Lid of a delivery robot's head, round a touchscreen. Datum: 2 mm ahead of the front middle of the body's upper rim; y back along the rim plane, z square to it, in mm.

- Body rim: 367 wide at the front, 369 at the back, 375 long, corners of 58 radius.
- Screen: glass 165 x 100, centred at y 120.6, z 27.2, rising 11.4 degrees to the back; the picture lies within 156 x 86. Foam 2 thick when squeezed seals the glass to the lid.
- M4 threads: (±60, y 60.4, z 17.1), seats parallel to the glass; (±70, y 295.2, z 24.9), seats falling 10.8 degrees to the back.
- A door frame 311 wide stands through the rear edge from about y 347.
- Radio antennas stand underneath at x = 140.
- Vent: at least 100 mm² open, within a 66 mm circle at x = 45, 68 behind the ridge where both slopes meet. This is an opening in the metal bridge that carries the threads and lies against the lid's inside there; the bridge has another at x = -45. A water-repellent mesh patch, 52 across, is stuck to the lid under the vent.
- Wiped daily. 1,000 a year; cheap tooling.

The antennas rule out metal, and at 1,000 a year a forming tool costs far less than a mould this size. So it is vacuum-formed ABS with a 3 mm wall, then routed and drilled.

The screen and the threads give two slopes, and I let the outside follow them: a front facet parallel to the glass and a top that falls to the back, meeting at a ridge. With a 3 mm wall the inside lies on all four threaded seats and 2 mm above the glass, which squeezes the foam. An 8 mm skirt follows the body's rim, 2 to 3 mm outside it, and the sides slope in from the skirt, which also frees the part from the tool.

The screen's window is 156 x 86 mm, with 4.5 mm corners that a router can cut. A notch 313 mm wide clears the door frame by 1 mm a side. Four countersunk holes keep the screw heads flush for wiping. The vent is 25 holes of 2.5 mm, 123 mm² in all; the mesh under them keeps out water from the cloth. Beside it is a round recess, 60 mm across and 2.5 mm deep; its underside dips into the bridge's other opening.

The model, in CadQuery:

```python
"""Head cover, built in the brief's datum.

RIM_FRONT, CREST, FRAME_Y and the planes RIM and TOP are in the robot's frame: y back from its middle, z up from the floor.
"""

import math
import cadquery as cq

WALL = 3                    # thermoformed ABS
GAP = 1                     # seam between two shells
CHEST_TOP = (985, 186, 185, 190, 57)
REAR_SEAM_X = 156
RIM_FRONT, RIM_SLOPE = (-186, 930), 3.8     # lower edge of the head cover: y and z at the front, degrees
CREST, TOP_SLOPE, TOP_HALF = (5, 990), -7, 132          # upper edge of the screen's slope; the top falls away behind it
HEAD_SKIRT = 8
DISH, GRID, GRID_HOLE = (60, 2.5), (5, 7), 2.5          # on the head's top: a round recess (across, deep), and a square of vent holes (count, pitch)
DISH_AT, GRID_AT = (-45, 68), (45, 68)
SCREEN_WINDOW = (156, 86)
SCREEN_AT = 122
FRAME_Y = (160, 228)
CLEAR = {3: 3.4, 4: 4.5, 5: 5.5, 6: 6.6}
RIM = cq.Location((0, *RIM_FRONT), (1, 0, 0), RIM_SLOPE)
TOP = cq.Location((0, *CREST), (1, 0, 0), TOP_SLOPE)
FAR = 600


def tan(degrees):
    return math.tan(math.radians(degrees))


def rect(u0, u1, v0, v1, corner):
    return (
        cq.Sketch()
        .rect(u1 - u0, v1 - v0)
        .vertices()
        .fillet(corner)
        .moved(cq.Location(((u0 + u1) / 2, (v0 + v1) / 2, 0)))
    )


def plan(half, front, back, corner, less=0):
    """A rounded outline seen from above."""
    return rect(less - half, half - less, less - front, back - less, corner - less)


def both(*places):
    """The places and their mirror images across the centre line."""
    return [(side * u, v) for u, v in places for side in (1, -1)]


# In the rim's own frame: the top, and the screen's facet with its origin at the front edge, y up the slope
top = RIM.inverse * TOP
_, crest_y, crest_z = top.toTuple()[0]
slope = cq.Location((0, 0, HEAD_SKIRT), (1, 0, 0), math.degrees(math.atan2(crest_z - HEAD_SKIRT, crest_y)))


def head_body():
    """In the rim's own frame: a skirt, four facets that rise from it, and a top that falls to the back."""
    half, front, back, corner = CHEST_TOP[1:]
    rim = (half, 0, front + back + 4, corner)
    rise, height = crest_z - HEAD_SKIRT, crest_z + 3
    run = (height - HEAD_SKIRT) / rise
    upper = plan(half - (half - TOP_HALF) * run, -crest_y * run, rim[2] - 45, 30)
    above = cq.Workplane(cq.Plane(top)).box(2 * FAR, 2 * FAR, FAR, centered=(True, True, False))
    on_top = (top * cq.Location((0, 60, 0))).toTuple()[0]
    return (
        cq.Workplane("XY")
        .placeSketch(
            plan(*rim, less=-1).moved(cq.Location((0, 0, -10))),
            plan(*rim).moved(cq.Location((0, 0, HEAD_SKIRT))),
            upper.moved(cq.Location((0, 0, height))),
        )
        .loft(ruled=True)
        .cut(above)
        .faces(cq.selectors.NearestToPointSelector(on_top))
        .edges()
        .fillet(8)
        .edges()
        .filter(lambda e: all(abs(v.Z - HEAD_SKIRT) < 0.01 for v in e.Vertices()))
        .fillet(4)
    )


def dish(inset=0):
    """The recess in the top, or with an inset the underside of its wall."""
    floor = DISH[0] / 2 - DISH[1] + inset * tan(22.5)
    cone = cq.Solid.makeCone(floor, floor + 2 * DISH[1], 2 * DISH[1])
    return cq.Workplane(obj=cone.moved(top * cq.Location((*DISH_AT, -DISH[1] - inset))))


HEAD_SCREWS, BROW_SCREWS = both((70, 103)), both((60, 61))       # on the head's top, and under the screen on its slope


def head_windows():
    """In the rim's frame: the screen's window, and the notch that the door frame stands in."""
    width, length = SCREEN_WINDOW
    middle = (slope * cq.Location((0, SCREEN_AT, 0))).toTuple()[0][1]
    return (
        cq.Workplane("XY", origin=(0, 0, -1))
        .placeSketch(
            rect(-width / 2, width / 2, middle - length / 2, middle + length / 2, 4.5),
            rect(-REAR_SEAM_X - GAP / 2, REAR_SEAM_X + GAP / 2, FRAME_Y[0] - RIM_FRONT[0] + 0.8, 420, 4.5),
        )
        .extrude(FAR)
    )


cover = (
    head_body()
    .solids()
    .shell(-WALL)
    .intersect(cq.Workplane("XY").box(2 * FAR, 2 * FAR, FAR, centered=(True, True, False)))
    .union(dish(WALL))
    .cut(dish())
    .cut(head_windows())
)

# the holes start a little above the surface, with the countersinks widened to suit
OVER = 1
for face, screws in ((top, HEAD_SCREWS), (slope, BROW_SCREWS)):
    cover = (
        cover.copyWorkplane(cq.Workplane(cq.Plane(face * cq.Location((0, 0, OVER)))))
        .pushPoints(screws)
        .cskHole(CLEAR[4], 2 * (4.48 + OVER), 90, depth=6 + OVER)       # for ISO 10642 M4
    )

count, pitch = GRID
result = (
    cover.copyWorkplane(cq.Workplane(cq.Plane(top * cq.Location((*GRID_AT, OVER)))))
    .rarray(pitch, pitch, count, count)
    .hole(GRID_HOLE, 2 * WALL + OVER)
)
```
